Under a camera head, two printed trucks grip a tube from above and below, drawn together by a spring on an M5 rod. Design the plate that lies on the flat underside of the lower truck and takes the rod's nut, with a 10 mm washer under it. The truck's underside is 52 mm wide and 100 mm long. From its middle, the rod comes through at x 20.5, y 0, and pilot holes for 3.5 mm tapping screws are at x ±19, y ±43. The spring pulls steadily with 118 N, in a dry room. Nothing stands within 20 mm below. Two heads a year need one each.

The nut's pull never lets go, so the plastic under its washer must not creep. A 10 mm washer over a 5.5 mm hole bears on 55 mm², which makes 118 N about 2.2 MPa, low for PETG at room temperature. The plate lies fully on the truck, so it is pressed and not bent.

It is printed flat, 5 mm thick, with its layers square to the load. The outline follows the truck's 52 x 100 mm underside with 3 mm corners. The four 3.8 mm holes let the tapping screws pass freely, with their centres 7 mm from the edges. If the nut does mark the plastic, the nut and its washer come off, then four screws release this plate and the truck stays.

The part in CadQuery (millimetres):

```python
"""Truck sole."""

import cadquery as cq

CLEAR = {3: 3.4, 4: 4.5, 5: 5.5, 6: 6.6, 8: 9, 12: 13.5}  # ISO 273 medium
PLATE_R = 3
TRUCK_HALF = 26
TRUCK_L = 100
DRAW_X = 20.5
SOLE_T, SOLE_SCREWS = 5, [(x, y) for x in (-19, 19) for y in (-43, 43)]  # under a camera head's lower truck, where it takes the rod's nut


sole = (
    cq.Workplane("XY")
    .rect(2 * TRUCK_HALF, TRUCK_L)
    .extrude(SOLE_T)
    .edges("|Z")
    .fillet(PLATE_R)
)
holes = (
    cq.Workplane("XY")
    .pushPoints(SOLE_SCREWS)
    .circle(3.8 / 2)
    .extrude(SOLE_T)
    .pushPoints([(DRAW_X, 0)])
    .circle(CLEAR[5] / 2)
    .extrude(SOLE_T)
)

result = sole.cut(holes)
```
